This moving frame carries a hard drive's six heads at one end and its drive coil at the other. Origin is the pivot axis, x towards the heads, heights from its underside. It sits on a bearing sleeve 7.97 mm across and 9.2 high, with a 9.4 flange below. Disks, 65 mm across and 0.8 thick, have undersides at 1.4, 4.2 and 7.0; their axis is 38.75 away and swings from 65° to 21°. Head plates, 0.15 thick with 1.76 mm bosses 0.25 high, sit at x = 20.7, on seats 0.6 away from each disk side. The coil, 1.9 thick, lies at 2.8 to 4.7 between magnets 0.3 away; its sides run from (−6.2, ±4.3) to (−17.6, ±10.4). Stops touch at (−12.5, 9.8) and (−11.6, −9.8). A 1.5 mm latch pin stands at (−16, −11.3). The preamplifier's flex tab, 12 long, is glued to the −y side from x = −4.4 to 7.4, at heights 2.8 to 9.0. The coil gives 34 N·mm and 50,000 rad/s². Yearly need 2,000,000, at low cost.

High acceleration asks for a light, stiff frame, and the cost for little cutting. I die-cast it in aluminium A380 and machine only what must be true: both end faces, the 8 mm bore, a flat side for the preamplifier, the small holes and the gaps.

Four arms reach between and outside the three disks. At 0.8 mm thick they leave 0.6 on each side of a disk, and two 0.25 mm bosses fit into one arm from both sides. The swage holes are 1.8 mm, so the bosses drop in with 0.04 of play.

The 2.0 mm gaps are slit with a 63 mm saw moved along an arc. A disk's edge comes to 38.75 − 32.5 = 6.25 mm from the pivot axis; the slits reach 5.5 and leave 1.5 mm of metal between them and the bore. The bore's thinnest walls are 0.7 mm, at the back and beside the 2 mm hole, where the steel sleeve backs them.

The fork is 1.9 thick like the coil, so it keeps the same 0.3 to the magnets. Its sides lie at y = ±9.8 for the stops, and a lug holds the latch pin in a 1.55 mm hole.

The model, in CadQuery:

```python
"""Comb. The origin is on the pivot axis, and the underside lies at z = 4.2."""

import math

import cadquery as cq

DISK_T = 0.8
DISK_PITCH = 2.8
DISK_ZS = [5.6 + k * DISK_PITCH for k in range(3)]
PIVOT_D = 8
ARM_T, SWAGE_X, SWAGE_D, COMB_BACK = 0.8, 20.7, 1.8, -4.9
ARM_ZS = [DISK_ZS[0] + (DISK_T - DISK_PITCH - ARM_T) / 2 + k * DISK_PITCH for k in range(len(DISK_ZS) + 1)]
COMB_Z, COMB_TOP = ARM_ZS[0], ARM_ZS[-1] + ARM_T
ARM = [(COMB_BACK, -7.2), (22.8, -1.9, 1.4), (22.8, 1.8, 1.4), (18.1, 2.3, 1), (16.8, 3.2, 1),
       (15.2, 3.1, 1), (4.7, 4.5), (-1.1, 5.8, 2), (-2.9, 7, 1), (COMB_BACK, 7.5, 0.5)]
# two overlapping parts, which meet in the sharp inner corner ARM[6]
ARM_FRONT = ARM[:6] + [(COMB_BACK, 5.78)]
ARM_REAR = [(COMB_BACK, 0), (10.5, 0), (10.5, 3.2)] + ARM[7:]
ARM_HOLES = [((5.3, -2.2), 1.8), ((-2.9, -4.9), 2), ((16.5, 0), 2.3)]
SLIT_SAW_D, SLIT_PATH_R, SLIT_ANGLES = 63, 37, (19, 69)  # the gaps clear the disks over the whole swing
FORK_Z, FORK_T, FORK_HALF = 7, 1.9, 9.8
COIL_ROOT = (-6.2, 4.3)
COIL_CORNER = (-17.6, 10.4)
LATCH_PIN = (-16, -11.3)
LATCH_HOLE = 1.55
DRAFT_OUT = 1.5
STOCK = 0.3


def both_edges(half):
    return half + [(x, -y, *rest) for x, y, *rest in reversed(half)]


def rounded(corners):
    """A wire from corners (x, y) or (x, y, radius)."""
    outline = cq.Wire.makePolygon([cq.Vector(c[0], c[1], 0) for c in corners], close=True)
    face = cq.Face.makeFromWires(outline)
    for x, y, radius in (c for c in corners if len(c) == 3):
        corner = min(face.Vertices(), key=lambda v: (v.Center() - cq.Vector(x, y, 0)).Length)
        face = face.fillet2D(radius, [corner])
    return face.outerWire()


def prism(corners, z0, z1, angle=0):
    """The outline drawn from level z0 to z1, narrowing by the draft angle."""
    return (
        cq.Workplane("XY")
        .add(rounded(corners))
        .toPending()
        .extrude(z1 - z0, taper=angle)
        .translate((0, 0, z0))
    )


def polar(r, angle):
    return r * math.cos(math.radians(angle)), r * math.sin(math.radians(angle))


FORK = both_edges([(COMB_BACK + 0.4, 6.5), (-11, FORK_HALF), (-13.4, FORK_HALF), (-16.8, 11.8, 0.5), COIL_CORNER, (*COIL_ROOT, 1.5)])
FORK[8:9] = [(-17.4, -12.7, 1.3), (-14.8, -12.7, 1)]  # lug for the latch pin


def make_comb_casting():
    """The comb with its draft, parted under the fork."""
    casting = prism(FORK, FORK_Z, FORK_Z + FORK_T)
    for z in (COMB_Z, COMB_TOP):
        arm = prism(ARM_FRONT, FORK_Z, z, DRAFT_OUT).union(prism(ARM_REAR, FORK_Z, z, DRAFT_OUT))
        casting = casting.union(arm)
    return casting


def make_slit(z0, z1):
    """An arc-shaped slot, as wide as the saw."""
    start, end = SLIT_ANGLES
    middle = (start + end) / 2
    saw_r = SLIT_SAW_D / 2
    inner, outer = SLIT_PATH_R - saw_r, SLIT_PATH_R + saw_r
    (sx, sy), (ex, ey) = polar(SLIT_PATH_R, start), polar(SLIT_PATH_R, end)
    (sdx, sdy), (edx, edy) = polar(saw_r, start - 90), polar(saw_r, end + 90)
    return (
        cq.Workplane("XY", origin=(0, 0, z0))
        .moveTo(*polar(inner, start))
        .threePointArc(polar(inner, middle), polar(inner, end))
        .threePointArc((ex + edx, ey + edy), polar(outer, end))
        .threePointArc(polar(outer, middle), polar(outer, start))
        .threePointArc((sx + sdx, sy + sdy), polar(inner, start))
        .close()
        .extrude(z1 - z0)
    )


comb = make_comb_casting()

# seat of the preamplifier
comb_side = cq.Plane(
    origin=(*ARM[0], FORK_Z - 0.1),
    xDir=(ARM[1][0] - ARM[0][0], ARM[1][1] - ARM[0][1], 0),
    normal=(0, 0, 1),
)
seat = (
    cq.Workplane(comb_side)
    .center(0, STOCK - 2)
    .rect(30, 2, centered=False)
    .extrude(COMB_TOP - FORK_Z + 0.1)
)
comb = comb.cut(seat)

for z in ARM_ZS[:-1]:
    comb = comb.cut(make_slit(z + ARM_T, z + DISK_PITCH))

for centre, d in [((0, 0), PIVOT_D), ((SWAGE_X, 0), SWAGE_D), (LATCH_PIN, LATCH_HOLE), *ARM_HOLES]:
    comb = comb.cut(cq.Workplane("XY").moveTo(*centre).circle(d / 2).extrude(COMB_TOP + 1))

result = comb
```
